Design the tail cover that closes a drone's battery bay against rain and presses the 2.18 kg battery home; a separate catch already retains it. Measure from the seam plane and the bay's floor. The body is 86 mm wide at the seam, its tail face lies 17 mm behind, and its underside slopes up at 33 degrees from 25 mm ahead of the seam. Behind the seam all of that belongs to the cover; ahead of it, only a cut-out in the underside does, which starts 26 mm ahead of the seam and widens from 79 mm there to 82 mm at the seam. On the floor, 36 mm ahead of the seam and 35.3 mm to each side, stand two pegs 3.2 mm across and 2 mm high. An M3 thread sits in the seam wall 99.5 mm up, for a captive M3 x 12 thumb screw with a 12 mm head on a 0.5 mm nylon washer. Only its last 4 mm are threaded, and a 6 mm retaining washer above the thread keeps it in the cover. The battery's handle ends 9 mm ahead of the seam, 67.5 mm up, and takes a 3 mm foam pad. The seam has 1.5 mm foam, to be squeezed to 1.1. It is opened in gloves, without tools, and 300 are made a year.

With only one screw at the top, the bottom edge needs its own hold. Two toes, 6.2 mm wide and 2.2 mm thick, reach forward along the floor and hook over the pegs through 3.7 mm holes. The cover tilts in, and the screw then closes it.

I mould it in PC-ABS with a 1.5 mm wall that continues the body's shape. Toes, ribs and the screw's recess all point along the mould's opening direction and are drafted. The toe holes lie across it, so they are drilled afterwards and the tool needs no slides.

The thumb screw sits in a recess 38 mm wide, which leaves room for fingers beside its 12 mm head. Under the head a 10 mm boss runs through to the seam plane. It meets the body when the foam is down to 1.1 mm, so a strong hand can't crush the seal. The boss is hollow, with room for the screw's thread when it is backed out.

A post of one web and four ribs, each 1.8 mm thick, carries the foam pad and squeezes it 0.9 mm against the handle. At the root that is twice the 0.9 mm that a 1.5 mm wall bears without sink marks, so the tail face leaves the mould with them. Ribs of 0.9 mm, drafted over 22 mm, would end less than 0.5 mm thick; I keep the thick ones, and have the marks filled with a filler for plastics and sanded flush before the cover is painted. That is handwork on each of the 300 covers a year.

The part in FreeCAD (millimetres):

```python
"""Back cover, drawn in its place on the aircraft: the seam plane is at y = 122, the bay's floor at z = 250.5, and +y points to the rear."""

import math
import FreeCAD as App
import Part
from FreeCAD import Vector


def sin(degrees):
    return math.sin(math.radians(degrees))


def cos(degrees):
    return math.cos(math.radians(degrees))


def tan(degrees):
    return math.tan(math.radians(degrees))


SIDES = (1, -1)  # left, right
ARM_Z = 299
WALL = 1.5
NOSE_Y, NOSE_X, CORNER_Y, CORNER_X, WAIST_X = 139, 33, 89, 62, 52
CROWN_Z, CROWN_Y, CROWN_R, CROWN_CROSS_R = 386, 7, 275, 170
SHOULDER_Z, SHOULDER_R, SHOULDER_SLOPE = 366, 304.5, 40
BELLY_Z, BELLY_X, BILGE_SLOPE = 249, 39, 35
CHIN_Z, CHIN_SLOPE = 276, 33
CREASE_R, EDGE_R = 12, 2.5
FLOOR_Z = BELLY_Z + WALL
DRAFT, RIB_DRAFT = 1, 0.55  # in degrees
HANDLE_Z, HANDLE_Y = 318, 113
TUNNEL_W = 79
MOUTH_W = 82
SEAM_Y = 122
SILL_Y = 96
LOCK_Z = 350
LOCK_WALL = 3.2
WASHER_T = 0.5
LOCK_L = 12
LOCK_THREAD = 4
LOCK_TRAVEL = 5
LOCK_BOSS_D = 10
LOCK_BOSS_H = 7.6
RETAINER_D = 6
SEAM_GAP = 1.1
TOE_X, TOE_Y, TOE_W, TOE_T, TOE_HOLE = 35.3, 86, 6.2, 2.2, 3.7  # the cover's two toes hook over pegs on the floor
PEG_D = 3.2
NOTCH_W, NOTCH_DROP = 38, 9  # room for the fingers on the lock screw
PAD_W, PAD_H, PAD_T, PAD_SQUEEZE, POST_RIB = 30, 10, 3, 0.9, 1.8


def tapered(x, z, width, height, root, tip, draft=RIB_DRAFT):
    """A rib centred on x and z that narrows from y = root forward to y = tip."""
    w, h, d = width / 2, height / 2, (root - tip) * tan(draft)
    return Part.makeWedge(x - w + d, tip, z - h + d, z - h, x - w, x + w - d, root, z + h - d, z + h, x + w)


def roof(inset=0.0):
    """A block with the crown and the two shoulders as its top, drawn in from the skin by inset."""
    reach = CORNER_X + 10
    block = Part.makeBox(2 * reach - 2, NOSE_Y + 10 - 60, CROWN_Z - BELLY_Z + 20, Vector(1 - reach, 60, BELLY_Z - 10))

    # crown
    axis = Vector(0, CROWN_Y, CROWN_Z - CROWN_R)
    edge = CROWN_R - CROWN_CROSS_R + math.sqrt((CROWN_CROSS_R - inset) ** 2 - reach**2)
    left, right = axis + Vector(-reach, edge, 0), axis + Vector(reach, edge, 0)
    arc = Part.Arc(right, axis + Vector(0, CROWN_R - inset, 0), left).toShape()
    sides = Part.makePolygon([left, axis + Vector(-reach, 0, 0), axis + Vector(reach, 0, 0), right])
    crown = Part.Face(Part.Wire([arc] + sides.Edges)).revolve(axis, Vector(1, 0, 0), 180)

    # shoulders
    axis = Vector(0, CROWN_Y, SHOULDER_Z - SHOULDER_R)
    low, high = (SHOULDER_R - inset / cos(SHOULDER_SLOPE) + (WAIST_X - x) * tan(SHOULDER_SLOPE) for x in (reach, 10))
    points = [(-reach, 0), (reach, 0), (reach, low), (10, high), (-10, high), (-reach, low), (-reach, 0)]
    profile = Part.makePolygon([axis + Vector(x, y, 0) for x, y in points])
    shoulders = Part.Face(profile).revolve(axis, Vector(1, 0, 0), 180)

    block = block.common(crown).common(shoulders)
    edges = [e for e in block.Edges if e.BoundBox.YLength > 50 and abs(e.CenterOfMass.x) < 60]
    return block.makeFillet(CREASE_R - inset, edges)


def trim(solid, point, normal, inset):
    """Cut away what lies behind a plane that is moved along its normal by inset."""
    waste = Part.makeBox(400, 400, 400, Vector(-200, -200, -400))
    waste.Placement = App.Placement(point + normal * inset, App.Rotation(Vector(0, 0, 1), normal))
    return solid.cut(waste)


def hull(inset=0.0):
    """The tail of the faceted body."""
    facet = math.degrees(math.atan2(NOSE_Y - CORNER_Y, CORNER_X - NOSE_X))
    nose_x, nose_y = NOSE_X - inset * tan(facet / 2), NOSE_Y - inset
    front_x, front_y = nose_x + 1.25 * (CORNER_X - NOSE_X), nose_y - 1.25 * (NOSE_Y - CORNER_Y)
    points = [(-front_x, front_y), (front_x, front_y), (nose_x, nose_y), (-nose_x, nose_y), (-front_x, front_y)]
    plan = Part.Face(Part.makePolygon([Vector(x, y, BELLY_Z + inset) for x, y in points]))
    body = plan.extrude(Vector(0, 0, CROWN_Z - BELLY_Z + 5)).common(roof(inset))
    for side in SIDES:  # bilges
        body = trim(body, Vector(side * BELLY_X, 0, BELLY_Z), Vector(-side * sin(BILGE_SLOPE), 0, cos(BILGE_SLOPE)), inset)
    return trim(body, Vector(0, NOSE_Y, CHIN_Z), Vector(0, -sin(CHIN_SLOPE), cos(CHIN_SLOPE)), inset)


def creases(solid):
    """The edges at which two faces meet at an angle, short of a square one."""
    faces = [(face, face.Edges) for face in solid.Faces]
    found = []
    for edge in solid.Edges:
        middle = edge.valueAt((edge.FirstParameter + edge.LastParameter) / 2)
        pair = [face.normalAt(*face.Surface.parameter(middle)) for face, rim in faces if any(edge.isSame(e) for e in rim)]
        if len(pair) == 2 and 1 < math.degrees(pair[0].getAngle(pair[1])) < 85:
            found.append(edge)
    return found


def skin(inset=0.0):
    """The body with its edges rounded."""
    body = hull(inset)
    return body.makeFillet(EDGE_R - inset, creases(body))


def tail_region(play=0.0):
    """What the back cover takes from the shell: the tail, and the sill under the battery's way out."""
    tail = Part.makeBox(2 * CORNER_X, 60, 200, Vector(-CORNER_X, SEAM_Y + play, ARM_Z - 100))
    half, mouth = TUNNEL_W / 2 - play, MOUTH_W / 2 - play
    front, back = SILL_Y + play, SEAM_Y + play
    points = [(-half, front), (half, front), (mouth, back), (-mouth, back), (-half, front)]
    plan = Part.Face(Part.makePolygon([Vector(x, y, BELLY_Z - 1) for x, y in points]))
    return tail.fuse(plan.extrude(Vector(0, 0, CHIN_Z - BELLY_Z)))


def tail_walls(play):
    return skin().common(tail_region(play)).cut(skin(WALL))


def cover_notch(grow=0.0):
    """The notch round the lock screw, or with grow its walls."""
    depth = NOSE_Y - SEAM_Y + 3
    high = LOCK_Z - NOTCH_DROP + 40
    rims = []
    for s in (0, depth - (0 if grow else LOCK_WALL)):
        out = grow - s * tan(2 * DRAFT)
        y = SEAM_Y + depth - s
        half, low, r = NOTCH_W / 2 + out, LOCK_Z - NOTCH_DROP - out, 3 + out
        k = r * (1 - cos(45))
        a, b = Vector(-half, y, high), Vector(-half, y, low + r)
        c, d = Vector(-half + r, y, low), Vector(half - r, y, low)
        e, f = Vector(half, y, low + r), Vector(half, y, high)
        rims.append(Part.Wire([
            Part.LineSegment(a, b).toShape(),
            Part.Arc(b, Vector(-half + k, y, low + k), c).toShape(),
            Part.LineSegment(c, d).toShape(),
            Part.Arc(d, Vector(half - k, y, low + k), e).toShape(),
            Part.LineSegment(e, f).toShape(),
            Part.LineSegment(f, a).toShape(),
        ]))
    return Part.makeLoft(rims, True, True)


RETAINER_Z = LOCK_BOSS_H + WASHER_T - LOCK_L + LOCK_THREAD  # where the lock screw's thread ends
TOE_HOLES = [(side * TOE_X, TOE_Y + (TOE_HOLE - PEG_D) / 2) for side in SIDES]  # each bears on the front of its peg


def cover_moulding():
    boss, room, post_root = LOCK_BOSS_D / 2, RETAINER_D / 2 + 0.4, NOSE_Y - WALL / 2
    core = hull(WALL / 2)
    cover = cover_notch(WALL).common(core).common(tail_region(SEAM_GAP))
    cover = cover.fuse(tail_walls(SEAM_GAP)).removeSplitter()
    cover = cover.cut(cover_notch())

    # the boss stops the lock screw when the gasket is squeezed, and has room for its thread
    lock, rear = Vector(0, SEAM_Y, LOCK_Z), Vector(0, 1, 0)
    cover = cover.fuse(Part.makeCone(boss, boss - 0.1, LOCK_BOSS_H, lock, rear))
    cover = cover.cut(Part.makeCone(room + 0.1, room, RETAINER_Z + WASHER_T + LOCK_TRAVEL, lock, rear))
    cover = cover.cut(Part.makeCylinder(1.7, LOCK_BOSS_H, lock, rear))

    # toes
    ribs = []
    for side in SIDES:
        toe = tapered(side * TOE_X, FLOOR_Z + TOE_T / 2, TOE_W, TOE_T, SILL_Y + 7, TOE_Y - TOE_HOLE - 0.3)
        ribs.append(toe.common(core))

    # a ribbed post presses the battery home; its sink marks on the tail face are filled before painting
    post_tip = HANDLE_Y + PAD_T - PAD_SQUEEZE
    ribs.append(tapered(0, HANDLE_Z, PAD_W, POST_RIB, post_root, post_tip))
    for i in range(4):
        ribs.append(tapered((i - 1.5) * (PAD_W - POST_RIB) / 3, HANDLE_Z, POST_RIB, PAD_H, post_root, post_tip))
    return cover.multiFuse(ribs).removeSplitter()


cover = cover_moulding()
for x, y in TOE_HOLES:
    cover = cover.cut(Part.makeCylinder(TOE_HOLE / 2, TOE_T, Vector(x, y, FLOOR_Z)))

result = cover
Part.show(result)
```
